- Takes a valve actuator's quarter turn up through a sealed switch box, to two switch cams and an indicator drum.
- Heights in mm from the box's joint.
- Actuator pinion: slot 4 wide and 4 deep, its top at z -67.
- Bushes: 9 mm bore, z -37 to -27 and 18 to 28. Beyond them, 9.1 mm seal bores at z -48.5 to -38.9 and 29.9 to 35.5, for O-rings of 1.5 mm cord.
- Cam hubs: pressed on, at z -20 to -16 and -2.7 to 1.3; bore 11.94 with flats 9.44 apart. The cams, bored 12.3, slide between them and are set in 3.75 degree steps.
- Drum: socket with flats 6.65 apart, z 52.5 to 66.5. It stays in the cover when that is lifted, and must find the shaft again unseen.
- It must not fit half a turn wrong unnoticed.
- Make 5,000 a year; the lower end is exposed to weather.

Loads are light: two small switches and the rub of two O-rings. Weather on the exposed lower end decides the material, 304 stainless, turned from bar with the flats milled.

The ends are 8.96 mm across, to run in the bushes. Between them a 12 mm body rests on the lower bush, and a clip below the box stops the shaft lifting. Each cam hub sits on flats 9.5 mm apart, between the step where they end and another clip.

The tang is 3.9 mm thick and reaches 3.5 mm into the pinion's slot. Its play is about 0.7 degrees each way (0.1 mm over 8 mm), well under one cam step. Because a tang also fits half a turn round, a dimple marks the closed side.

Seal grooves 6.7 mm across at the root leave 1.2 mm for the 1.5 mm cord, a squeeze of 20 percent.

The tip turns the drum into line as the cover comes down. A plain wedge, 6 mm long at 15 degrees a side, would do so only from up to about 50 degrees off. Near its top it would still be 3.7 mm thick on an 8.96 mm round, so past 65 degrees (90 - asin(3.7/8.96)) its round edges would meet the socket's flats and could not turn the drum; friction takes about 15 degrees more. After a quarter turn of the valve with the cover off, the cover would stop about 13 mm high.

So the tip has two milled ramps instead, one on each side of a 1 mm web. They fall 8 mm across the flats in opposite directions, each from an edge 0.5 mm thick. These edges stand on a diagonal, 43.5 to 52 degrees round from the middle of the flats (acos(3.25/4.48) and acos(2.75/4.48)), and the dead point moves there with them. A drum a quarter turn off meets the ramps instead, which turn it on until it is in line. The web is 6.58 mm across its corners, so it enters the socket at any angle.

The top is chamfered 0.8 mm along both flats, as on the round. Square corners, 3.25 mm from the axis, would meet the 0.8 mm fillet round the socket's ceiling and hold the drum 0.46 mm high (0.8 - sqrt(0.8² - 0.725²)), which is most of its 0.7 mm gap under the mask. The chamfer leaves the ramps' edges sharp, so they are brushed after milling: the upper O-ring goes on over them.

A socket that fits two ways round always leaves a dead point somewhere. This one's mouth is flared to 8.24 mm, which an edge enters only from 23 degrees off its dead point (acos(4.12/4.48)). So the drum still jams from about 20 to 75 degrees off (43.5 - 23 and 52 + 23), one way round only. A quarter turn stays clear of that, even if both ends of the travel are reset by 5 degrees (90 - 10 = 80), but a valve left part open or a drum turned by hand may not.

There the tip still misses the need, and the fitting instructions must say: if the cover stops high, do not draw it down with the screws. Lift it, turn it a quarter turn, which takes the drum along, lower it to about 8 mm above the joint, turn it back square and lower it home. The quarter turn leaves such a drum 15 to 70 degrees off the other way, where the ramps can turn it.

CAD program (OpenSCAD, mm):

```openscad
// Box shaft.

$fn = 96;

eps = 0.01;

POINT = 140;  // drill point
ACT_TOP = 53.5;
PINION_TOP = ACT_TOP + 20;
DRIVE_SLOT = 4;
BRACKET_H = 42.5;
PLINTH_H = 44.5;
HUB_END = 48.5;
HUB_TOP = -27;
BOSS_TOP = 35.5;
SHAFT_D = 9;
SHAFT_BODY_D = 12;
SHAFT_AF = 9.5;
SHAFT_TANG = 9.5;
SHAFT_TANG_T = DRIVE_SLOT - 0.1;
SHAFT_TIP = 0.8;
SHAFT_FOOT = PINION_TOP - DRIVE_SLOT + 0.5 - ACT_TOP - BRACKET_H - PLINTH_H;
SHAFT_FOOT_CHAMFER = 0.5;
SHAFT_SEALS = [-42.5, 31.5];
DRUM_Z = BOSS_TOP + 17;
DRUM_AF = 6.5;
DRUM_GRIP = 14;
RAMP_L = 8;
RAMP_EDGE = 0.5;  // thickness of the edge that each ramp falls from
WEB = 1;  // between the ramps; its corners pass the drum's socket at any angle
SPLINE_Z = -20;
SPLINE_H = 4;
TRIP_H = 7;
SWITCH_T = 10.3;
SPLINE_TOP = SPLINE_Z + SPLINE_H + TRIP_H + SWITCH_T;
SHAFT_CLIPS = [-HUB_END - 1.1, SPLINE_TOP, SPLINE_Z - 1];

SHAFT_R = SHAFT_D / 2 - 0.02;
SHAFT_TOP = DRUM_Z + DRUM_GRIP;
SHAFT_GROOVES = [  // root radius, start, width
    for (z = SHAFT_SEALS) [3.35, z - 1, 2],
    for (z = SHAFT_CLIPS) [3.5, z, 1]
];
DIMPLE_Z = SHAFT_FOOT + SHAFT_TANG + 3;
DIMPLE_D = 5;

// Revolves (radius, place along the axis) points.
module turned(points) {
    rotate_extrude() polygon(points);
}

module groove(root_r, start, width) {
    turned([
        [root_r, start],
        [root_r + 4, start],
        [root_r + 4, start + width],
        [root_r, start + width]
    ]);
}

// The waste on both sides of a pair of flats, x apart.
module flats(z, height, x) {
    translate([0, 0, z])
        linear_extrude(height)
            difference() {
                square(50, center = true);
                square([x, 60], center = true);
            }
}

// A hole along +z that ends in a drill's point.
module drilled(d, depth) {
    r = d / 2;
    turned([[0, -eps], [r, -eps], [r, depth], [0, depth + r / tan(POINT / 2)]]);
}

module blank() {
    turned([
        [0, SHAFT_FOOT],
        [SHAFT_R - SHAFT_FOOT_CHAMFER, SHAFT_FOOT],
        [SHAFT_R, SHAFT_FOOT + SHAFT_FOOT_CHAMFER],
        [SHAFT_R, HUB_TOP],
        [SHAFT_BODY_D / 2, HUB_TOP],
        [SHAFT_BODY_D / 2, SPLINE_TOP],
        [SHAFT_R, SPLINE_TOP],
        [SHAFT_R, SHAFT_TOP - SHAFT_TIP],
        [SHAFT_R - SHAFT_TIP, SHAFT_TOP],
        [0, SHAFT_TOP]
    ]);
}

// The waste above a chamfer along the top of the +x flat.
module flat_chamfer() {
    rotate([90, 0, 0])
        linear_extrude(2 * SHAFT_D, center = true)
            polygon([
                [DRUM_AF / 2 + eps, SHAFT_TOP - SHAFT_TIP - eps],
                [DRUM_AF / 2 + 1, SHAFT_TOP - SHAFT_TIP - eps],
                [DRUM_AF / 2 + 1, SHAFT_TOP + eps],
                [DRUM_AF / 2 - SHAFT_TIP - eps, SHAFT_TOP + eps]
            ]);
}

// The waste above the ramp on the web's +y side.
module ramp() {
    rotate([90, 0, 0])
        translate([0, 0, -SHAFT_D])
            linear_extrude(SHAFT_D - WEB / 2)
                polygon([
                    [DRUM_AF / 2 - RAMP_EDGE, SHAFT_TOP + eps],
                    [DRUM_AF / 2 - RAMP_EDGE, SHAFT_TOP - SHAFT_TIP],
                    [-DRUM_AF / 2, SHAFT_TOP - SHAFT_TIP - RAMP_L],
                    [-DRUM_AF / 2 - 2, SHAFT_TOP - SHAFT_TIP - RAMP_L],
                    [-DRUM_AF / 2 - 2, SHAFT_TOP + eps]
                ]);
}

difference() {
    blank();

    for (g = SHAFT_GROOVES)
        groove(g[0], g[1], g[2]);

    flats(SHAFT_FOOT - eps, SHAFT_TANG + eps, SHAFT_TANG_T);
    // each hub sits between the end of its flats and a clip
    flats(HUB_TOP - eps, SPLINE_Z + SPLINE_H - HUB_TOP + eps, SHAFT_AF);
    flats(SPLINE_TOP - SPLINE_H, SPLINE_H + eps, SHAFT_AF);
    flats(DRUM_Z, DRUM_GRIP + eps, DRUM_AF);

    // two opposed ramps turn the drum into line as the cover goes on, also from a quarter turn off
    ramp();
    rotate([0, 0, 180]) ramp();

    // clears the fillet round the ceiling of the drum's socket
    flat_chamfer();
    mirror([1, 0, 0]) flat_chamfer();

    // marks the closed side
    translate([0, -SHAFT_R, DIMPLE_Z])
        rotate([-90, 0, 0])
            drilled(DIMPLE_D, 0.8);
}
```
